A small indoor robot steers each wheel through a spur gear that sits between the wheel's carrier and its slewing bearing. Heights count from the carrier's top face.

- Carrier: 20 mm bore on the steering axis.
- Bearing: underside at 12.06 mm. The inner ring has a 20 mm bore, 41 mm outside diameter and six M3 threads on a 28 mm circle; the fixed outer ring starts at 42 mm. Screws come up through the carrier.
- Pinion: module 1.25, 18 teeth, 20 degrees, 45 mm from the axis, from 0.5 to 10.5 mm high. Reduction 3:1.
- A slip-ring rotor of 12 mm hangs on the axis down to 8 mm. Its lug, 2.6 mm wide, reaches 8 mm from the axis between 9 and 17 mm high, and must be turned without side load.
- Torque 15 N m, 30 at peak; travel 165 degrees each way.
- 4,000 a year.

A 3:1 reduction from 18 teeth gives 54 teeth and a pitch diameter of 67.5 mm, which fits the 45 mm centre distance. At 30 N m the tooth force is 30 / 0.03375 = 889 N. Over 9.5 mm of shared face that is about 180 MPa at the root, so I use 42CrMo4, turned and then hobbed.

The toothed rim is 10 mm wide. Above it a 38 mm boss fills the last 2 mm up to the bearing, so the gear touches only the inner ring and the teeth stay clear of the fixed one. A 19.97 mm spigot, 3 mm long, centres the gear at each end. Six 3.4 mm holes let the screws clamp carrier, gear and bearing together, and these screws carry the torque.

The 14 mm bore clears the rotor. A broached keyway, 3 mm wide and reaching 8.4 mm from the axis, takes the lug loosely. It leaves about 1.5 mm of spigot wall, enough for a spigot that only centres.

The model, in build123d:

```python
"""Steering gear. z counts from the ground under the wheels; the carrier's top face lies at GEAR_Z = 153.94."""

import math
from dataclasses import dataclass, replace
from build123d import *

X, Y, Z = Vector(1, 0, 0), Vector(0, 1, 0), Vector(0, 0, 1)
BOTH = (1, -1)
FAR = 900  # beyond every piece
T8 = 7.94
EDGE = 0.3  # lead-in on turned edges
SLIP = 0.03
PITCH = {2: 0.4, 2.5: 0.45, 3: 0.5, 4: 0.7, 5: 0.8, 6: 1, 8: 1.25, 10: 1.5}
CLEAR = {2: 2.4, 2.5: 2.9, 3: 3.4, 4: 4.5, 5: 5.5, 6: 6.6, 8: 9, 10: 11}  # ISO 273
COUNTERBORE = {2: 4.3, 2.5: 4.9, 3: 6.1, 4: 7.6, 5: 9.2, 6: 10.8, 8: 14, 10: 17.5}
LENGTHS = (4, 5, 6, 8, 10, 12, 14, 16, 18, 20, 22, 25, 30, 35, 40, 45, 50, 55, 60, 65, 70)


def outline(*corners):
    """A face through corners (u, v), or (u, v, radius) where the corner is rounded."""
    points, runs = [Vector(*c[:2]) for c in corners], []
    for k, (corner, p) in enumerate(zip(corners, points)):
        if len(corner) == 2:
            runs.append((p, None, p))
            continue
        a, b = (points[k - 1] - p).normalized(), (points[(k + 1) % len(points)] - p).normalized()
        half, r = math.acos(a.dot(b)) / 2, corner[2]
        leg = r / math.tan(half)
        runs.append((p + a * leg, p + (a + b).normalized() * (r / math.sin(half) - r), p + b * leg))
    return closed(runs)


def closed(runs):
    """A face from arcs (start, middle, end), joined by lines."""
    edges = []
    for (first, middle, last), (following, _, _) in zip(runs, runs[1:] + runs[:1]):
        if middle is not None:
            edges.append(Edge.make_three_point_arc(first, middle, last))
        if (following - last).length > 1e-6:
            edges.append(Edge.make_line(last, following))
    return Face(Wire(edges))


def on(axis, at, face):
    """The face laid across an axis: (u, v) is (y, z) across x, (x, z) across y and (x, y) across z."""
    return {"x": Plane.YZ.offset(at), "y": Plane.XZ.offset(-at), "z": Plane.XY.offset(at)}[axis] * face


def rod(at, way, d, length, draft=0):
    """A cylinder from a point; with draft, a cone that widens on its way."""
    plane = Plane(Vector(at), z_dir=way)
    if draft:
        return Solid.make_cone(d / 2, d / 2 + length * math.tan(math.radians(draft)), length, plane)
    return Solid.make_cylinder(d / 2, length, plane)


def block(x=(-FAR, FAR), y=(-FAR, FAR), z=(-FAR, FAR)):
    return Solid.make_box(*(abs(b - a) for a, b in (x, y, z)), Plane((min(x), min(y), min(z))))


def bolt_circle(d, count, z, start=0):
    return tuple(Vector(d / 2, 0, z).rotate(Axis.Z, start + 360 * k / count) for k in range(count))


def point(place, p):
    return (place * Pos(Vector(p))).position


def direction(place, v):
    return point(place, v) - place.position


def pad(face, axis, a, b, mode=Mode.ADD):
    """Extrudes a sketch from a to b along an axis."""
    extrude(on(axis, min(a, b), face), abs(b - a), dir={"x": X, "y": Y, "z": Z}[axis], mode=mode)


def cut(*solids):
    add(list(solids), mode=Mode.SUBTRACT)


def turned(outer, inner=None, edge=EDGE, at=Location()):
    """Revolves steps (z, diameter, z, diameter, ..., z) about z, with a lead-in on each outside edge."""
    def steps(row):
        return [Vector(row[k] / 2, z) for k in range(1, len(row), 2) for z in (row[k - 1], row[k + 1])]

    inner = inner if isinstance(inner, tuple) else (outer[0], inner or 0, outer[-1])
    points, corners = steps(outer) + steps(inner)[::-1], []
    for k, p in enumerate(points):
        a, b = points[k - 1] - p, points[(k + 1) % len(points)] - p
        broken = edge and p.X > 0 and b.cross(a).Z > 0 and min(a.length, b.length) > 2.2 * edge
        corners += [p + a.normalized() * edge, p + b.normalized() * edge] if broken else [p]
    revolve(at * on("y", 0, outline(*((c.X, c.Y) for c in corners))), Axis(at.position, direction(at, Z)))


@dataclass(frozen=True)
class Screws:
    """Cap screws that bear at the points `at`, `sink` under the surface, and pass through `grip` along `way`."""

    d: float
    length: float
    grip: float
    way: Vector
    at: tuple
    sink: float = 0

    def moved(self, place):
        return replace(self, way=direction(place, self.way), at=tuple(point(place, p) for p in self.at))

    def threads(self):
        """The tapped holes that take them in a bought unit."""
        return [female(self.d, p + self.way * self.grip, p + self.way * (self.length + 1)) for p in self.at]


def screws(d, grip, way, at, sink=0, most=None):
    """The stock length that engages by 1.5 d or more, or by no more than `most`."""
    length = min(n for n in LENGTHS if n >= grip + 1.5 * d - 0.01)
    if most:
        length = min(length, max(n for n in LENGTHS if n <= grip + most + 0.01))
    return Screws(d, length, grip, way, tuple(map(Vector, at)), sink)


def female(d, a, b):
    return {"male": False, "d": d, "pitch": PITCH[d], "from": list(a), "to": list(b)}


def clearance(*patterns):
    """Clearance holes and counterbores."""
    for s in patterns:
        cut(*(rod(p, s.way, CLEAR[s.d], s.grip) for p in s.at))
        if s.sink:
            cut(*(rod(p, -s.way, COUNTERBORE[s.d], s.sink) for p in s.at))


CARRIER_Z = 146
GEAR_Z = CARRIER_Z + T8
SLEW_Z = 166
GEAR_MODULE = 1.25
GEAR_TEETH = 54
GEAR_WIDE = 10
BACKLASH = 0.1
STEER_KEY = 3
SLEW_BORE = 20
GEAR_BORE, GEAR_KEYWAY_TO = 14, 8.4  # the slip ring's rotor hangs in the bore, its lug in the keyway
CARRIER_SCREWS = screws(3, SLEW_Z - CARRIER_Z, Z, bolt_circle(28, 6, CARRIER_Z))


def involute(teeth):
    """A spur gear's outline, 20 degrees, with a tooth on +x."""
    pitch, angle = GEAR_MODULE * teeth / 2, math.radians(20)
    base, root, tip = pitch * math.cos(angle), pitch - 1.25 * GEAR_MODULE, pitch + GEAR_MODULE
    roll = lambda r: math.tan(a := math.acos(min(base / r, 1))) - a
    half = lambda r: (math.pi * GEAR_MODULE / 2 - BACKLASH) / (2 * pitch) + roll(pitch) - roll(r)
    polar = lambda r, a: Vector(r * math.cos(a), r * math.sin(a))
    radii, step, edges = [max(base, root) + (tip - max(base, root)) * k / 4 for k in range(5)], math.tau / teeth, []
    for a in (k * step for k in range(teeth)):
        for s in BOTH:
            edges.append(Edge.make_spline([polar(r, a + s * half(r)) for r in radii]))
            if root < base:
                edges.append(Edge.make_line(polar(root, a + s * half(base)), polar(base, a + s * half(base))))
        edges.append(Edge.make_three_point_arc(*(polar(tip, a + s * half(tip)) for s in (-1, 0, 1))))
        edges.append(Edge.make_three_point_arc(*(polar(root, a + t) for t in (half(root), step / 2, step - half(root)))))
    return Face(Wire(edges))


def gear_rim(teeth, z, blank):
    """The teeth, or the blank that they are hobbed from."""
    if blank:
        add(rod((0, 0, z), Z, GEAR_MODULE * (teeth + 2), GEAR_WIDE))
    else:
        pad(involute(teeth), "z", z, z + GEAR_WIDE)


blank = False

with BuildPart() as gear:
    gear_rim(GEAR_TEETH, GEAR_Z, blank)
    turned((GEAR_Z - 3, SLEW_BORE - SLIP, GEAR_Z + 1, 38, SLEW_Z, SLEW_BORE - SLIP, SLEW_Z + 3))
    cut(rod((0, 0, 0), Z, GEAR_BORE, FAR))
    clearance(CARRIER_SCREWS)
    if not blank:
        cut(block((0, GEAR_KEYWAY_TO), (-STEER_KEY / 2, STEER_KEY / 2)))

result = gear.part
```
